One small holder per tool, forty a year, for an M18 sensor that looks down at the sack. It goes under a cross beam, 40 wide, whose lower face has a slot along its middle for M6 screws. Take that slot's middle as origin, with x toward the tool's centre.

The sensor weighs 45 g, stands upright at x = 44 and is fixed with its own two nuts. Its 3 mm lead comes from outside, runs under the beam and must then pass up to the sensor's top without chafing. The plug on the lead is 10 mm across.

Six more 3 mm leads come the same way, three on each side, 16 to 32 from the middle. They need strain relief at the beam's outer side. A turning shaft may pass 15 below the beam. Washed-down dust, some salt.

With only 15 mm down to the shaft, I keep everything flat: one 3 mm plate against the beam. Salt dust suggests stainless 304, laser-cut with no bends.

It is 89.5 x 80, with an 18.5 hole for the sensor at x = 44. Two 6.6 holes on the slot's line, 17 apart, stop it turning.

The sensor's lead goes up through a 6 mm hole at x = 25, sized for a rubber grommet. A 10 mm plug can't pass that, so a 3.5 mm slit runs from the hole to the plate's edge and the lead slips in sideways.

The other leads are tied to the same plate. Four 3.5 mm holes at x = -24.5, 13 and 35.5 to either side, straddle each group of three, and one cable tie goes through each pair. The 80 mm width comes from these outer holes.

CAD program (build123d, mm):

```python
"""Sensor holder. Here x = 0 is the tool's centre, so the slot's middle is at x = -118; the face at z = 3 lies against the beam."""

from build123d import *

CROSS_X = 118
SENSOR_X = -74
SENSOR_D = 18
HOLDER_T, HOLDER_W, HOLDER_END, HOLDER_SCREW_Y, HOLDER_WAY_X, HOLDER_WAY, HOLDER_SLIT = 3, 80, 16, 8.5, -93, 6, 3.5
TIE_X = -142.5
TIE_YS = (13, 35.5)
TIE_HOLE = 3.5
CLEARANCE = {3: 3.4, 4: 4.5, 5: 5.5, 6: 6.6, 8: 9, 10: 11}
CUT = Mode.SUBTRACT


def holder_outline():
    start, end = TIE_X - 5, SENSOR_X + HOLDER_END
    with BuildSketch() as outline:
        with Locations(((start + end) / 2, 0)):
            RectangleRounded(end - start, HOLDER_W, 3)
        with Locations((SENSOR_X, 0)):
            Circle(SENSOR_D / 2 + 0.25, mode=CUT)
        with Locations((HOLDER_WAY_X, 0)):
            Circle(HOLDER_WAY / 2, mode=CUT)
            Rectangle(HOLDER_SLIT, HOLDER_W, align=(Align.CENTER, Align.MIN), mode=CUT)  # the lead comes in sideways, as its plug can't pass the hole
        with Locations(*((TIE_X, way * y) for way in (1, -1) for y in TIE_YS)):
            Circle(TIE_HOLE / 2, mode=CUT)
        with Locations((-CROSS_X, HOLDER_SCREW_Y), (-CROSS_X, -HOLDER_SCREW_Y)):
            Circle(CLEARANCE[6] / 2, mode=CUT)
    return outline.sketch


outline = holder_outline()
with BuildPart() as holder:
    extrude(outline, HOLDER_T)

result = holder.part
```
